A jet head on a pool robot turns on an upright spigot, 63.5 mm across, inside a fixed acetal ring of 64 mm bore; this part closes the spigot's lower end, keeps the head from lifting out, and leads water into the pump. Take the spigot's end face as datum, with depths measured downward. The face has a 42 mm water hole and three 2.9 mm tapping screws on a 26.5 mm radius, at 60, 180 and 300°. The fixed ring ends 0.3 mm above the face. The blades of a 40 mm impeller spin on the same axis between depths of 0 and 6.8 mm, and the room below is free down to 13 mm. Someone may lift the dry robot by its head, with 22 N. The head makes half a turn at every wall, unsealed, in chlorinated water. Make 30,000 a year.

Two jobs share one moulding: a collar that catches under the ring, and a tube round the impeller. Acetal slides wet without grease.

The flange is 78 mm across and 2.2 mm thick. It reaches well past the 64 mm bore, so the head can rise only 0.3 mm before the flange meets the ring. Lifting the robot by its head puts 22/3 = 7 N on each screw.

The tube continues the 42 mm hole down to a depth of 9.4 mm, past the whole height of the blades. It leaves 1 mm round the 40 mm impeller, so little water slips back, yet the play of the head can't bring them together. Its lower mouth widens by about 1 mm in radius to lead the water in.

The upper face is flat, so the mould parts there and needs no slides. The three screw holes are 3.2 mm.

CAD program (build123d, mm):

```python
"""Bottom plate."""

import math
from build123d import *

THROAT_D = 42
THROAT_Z = 100
SPIGOT_Z = 109.4
PLATE_SCREW_R = 26.5
RING_D = 78
PLATE_T = 2.2
CLEAR = 3.2


def polar(r, angles):
    return [(r * math.cos(math.radians(a)), r * math.sin(math.radians(a))) for a in angles]


PLATE_SCREWS = polar(PLATE_SCREW_R, (60, 180, 300))


def turned(*points):
    """A half section (r, z), spun about z."""
    with BuildPart() as body:
        with BuildSketch(Plane.XZ):
            Polygon(*points, align=None)
        revolve(axis=Axis.Z)
    return body.part


r, low = THROAT_D / 2, THROAT_Z - SPIGOT_Z
with BuildPart() as plate:
    add(turned((r, 0), (r + 0.15, low + 1.2), (r + 1.1, low), (r + 2, low), (r + 2.15, -PLATE_T), (RING_D / 2, -PLATE_T), (RING_D / 2, 0)))
    with Locations(PLATE_SCREWS):
        Hole(CLEAR / 2)

result = plate.part
```
